Please design the link between a cleaner's nozzle and its feed slider, 100,000 a year. In mm: y from the tool's butt, x across, z deep.

The nozzle's rear face is at y 161.5, 6.5 x 10 outside. Its bore is 4.3 x 7.8 at y 183.4 and widens 0.5° a side towards the rear, with 2.4 round windows through both z walls at y 168.3. A head spring, 1.9 inside, seats at y 172 with up to 6.1 N. The head's stem ends at y 177 and may come back 2.5.

Tape, 3.4 wide in z, must pass on both x sides. Case ribs stop the plunger at y 141.5 (beyond z ±2) at rest and at y 149 (beyond z ±3.7) after 11 of stroke, with 100 N. Fingers at y 142 leave 2.9 in x. The return spring, 3.1 inside and 4 outside, pushes at y 139 with 5.3 N at rest, rising to 7.6 N at full stroke. The slider's fork is 1.7 wide from y 101.3 to 102.5, with a 2.9 wide pocket behind it, back to y 99.65. Allow for 10 N sideways at the nozzle's tip, y 198; the collar ends at y 168.

One piece has to push, pull, stop and steady the nozzle, so it is a single acetal moulding, parted through the plane of its snap arms.

Its plug follows the bore's draft with 0.02 of gap a side, so it fits along its whole length. Channels on both x sides leave a 2.8 web and let the tape through. Two arms, 0.8 thick, carry round barbs that snap into the windows.

Behind the plug, a shoulder 9.6 deep sits between the nozzle's rear face and the stop ribs. The 100 N therefore passes almost straight through it and not through the barbs. The flat shank, 2.8 x 3.8, runs between the fingers and shares side loads with the collar. With 10 N at the tip it sees about 42 MPa, below acetal's yield of about 65.

A crosshead, 4.2 x 9.6, takes the return spring and the rest stop. The 2.8 round tail runs inside the spring and ends in a 1.6 neck and a knob that drop into the fork. A 1.5 spigot centres the head spring and stops the stem.

The part in FreeCAD (millimetres):

```python
"""Push rod."""

from math import radians, tan
import FreeCAD as App
import Part
from FreeCAD import Vector

CORE_DRAFT = 0.5
PLAY = 0.2
LATCH_PLAY = 0.15
STOP_Y = 141.5
TAPE_W = 3.4
TRACK = TAPE_W / 2 + 0.3
SLOT = 1
SLIDER_TOP = 102.5
FORK_T = 1.2
ROD_NECK = 1.6
KNOB_L = 1.5
ROD_D, CROSSHEAD = 2.8, (4.2, 2.5, 9.6)
ROD_END = 160
NOZZLE_Y = 161.5
NOZZLE_W = 6.5
NOZZLE_D = 10
PIP_Y = 168.3
PIP_D = 2.4
NOZZLE_BORE = (4.3, 7.8)
LEDGE_Y = 183.4
LUG_L = 1.4
STEM_D = 1.5
SPIGOT_L = 2.5
SNAP_T = 0.8
PIP_H = 0.55
HEAD_SPRING = dict(wire=0.35, outer=2.6, active_coils=16, free_length=16, fitted_length=10)
FORK_SEAT = LEDGE_Y - LUG_L - HEAD_SPRING["fitted_length"]

ORIGIN = Vector(0, 0, 0)
Y_AXIS = Vector(0, 1, 0)
Z_AXIS = Vector(0, 0, 1)


def block(width, start, end, depth, x=0):
    """A box from start to end along Y, centred on x and on z = 0."""
    return Part.makeBox(width, end - start, depth, Vector(x - width / 2, start, -depth / 2))


def bar(diameter, start, end):
    """A round bar on the Y axis, from start to end."""
    return Part.makeCylinder(diameter / 2, end - start, Vector(0, start, 0), Y_AXIS)


def side_profile(points, half_width):
    """A prism with a (y, z) outline, half_width to each side of x = 0."""
    corners = [Vector(-half_width, y, z) for y, z in points]
    face = Part.Face(Part.makePolygon(corners + corners[:1]))
    return face.extrude(Vector(2 * half_width, 0, 0))


neck_y, arm_end = SLIDER_TOP - FORK_T, PIP_Y + PIP_D / 2 + PLAY
wide, deep = (size / 2 + (LEDGE_Y - FORK_SEAT) * tan(radians(CORE_DRAFT)) - 0.02 for size in NOZZLE_BORE)
web = deep - SNAP_T - SLOT
plug_l = FORK_SEAT - NOZZLE_Y
flare = plug_l * tan(radians(CORE_DRAFT))

# a round barb, sloped toward the nozzle's tip
slope = side_profile([
    (PIP_Y - PIP_D / 2, deep + 0.4 * PIP_D),
    (PIP_Y + PIP_D / 2, deep),
    (PIP_Y + PIP_D / 2, deep + 0.4 * PIP_D),
], PIP_D)
pip = Part.makeCylinder(PIP_D / 2 - LATCH_PLAY, PIP_H, Vector(0, PIP_Y, deep)).cut(slope)

# plug that fills the nozzle's bore at both its ends
rod = Part.makeWedge(
    -wide - flare, NOZZLE_Y, -deep - flare, -deep, -wide,
    wide + flare, FORK_SEAT, deep + flare, deep, wide,
)

# ways for the tape
for side in (-1, 1):
    rod = rod.cut(block(2 * SLOT, NOZZLE_Y, FORK_SEAT, 2 * web, side * (ROD_D / 2 + SLOT)))

# slots that free two snap arms
slot = side_profile([
    (NOZZLE_Y + SLOT, web),
    (arm_end + SLOT, web),
    (arm_end + SLOT, NOZZLE_D),
    (arm_end, NOZZLE_D),
    (arm_end, web + SLOT),
    (NOZZLE_Y + SLOT, web + SLOT),
], NOZZLE_W)
rod = rod.cut(slot).cut(slot.mirror(ORIGIN, Z_AXIS))
rod = rod.fuse(pip).fuse(pip.mirror(ORIGIN, Z_AXIS))

# shoulder, and a flat shank that carries side loads back to the stop rib
shoulder = block(ROD_D, ROD_END, NOZZLE_Y, NOZZLE_D - 2 * PLAY)
shank = block(ROD_D, STOP_Y, ROD_END, 2 * TRACK - PLAY)
crosshead = block(CROSSHEAD[0], STOP_Y - CROSSHEAD[1], STOP_Y, CROSSHEAD[2])
rod = rod.fuse(shoulder).fuse(shank).fuse(crosshead)

knob = bar(ROD_D, neck_y - KNOB_L, neck_y)
neck = bar(ROD_NECK, neck_y, SLIDER_TOP + LATCH_PLAY)
tail = bar(ROD_D, SLIDER_TOP + LATCH_PLAY, STOP_Y - CROSSHEAD[1])
spigot = bar(STEM_D, FORK_SEAT, FORK_SEAT + SPIGOT_L)
rod = rod.fuse(tail).fuse(neck).fuse(knob).fuse(spigot)

result = rod.removeSplitter()
Part.show(result)
```
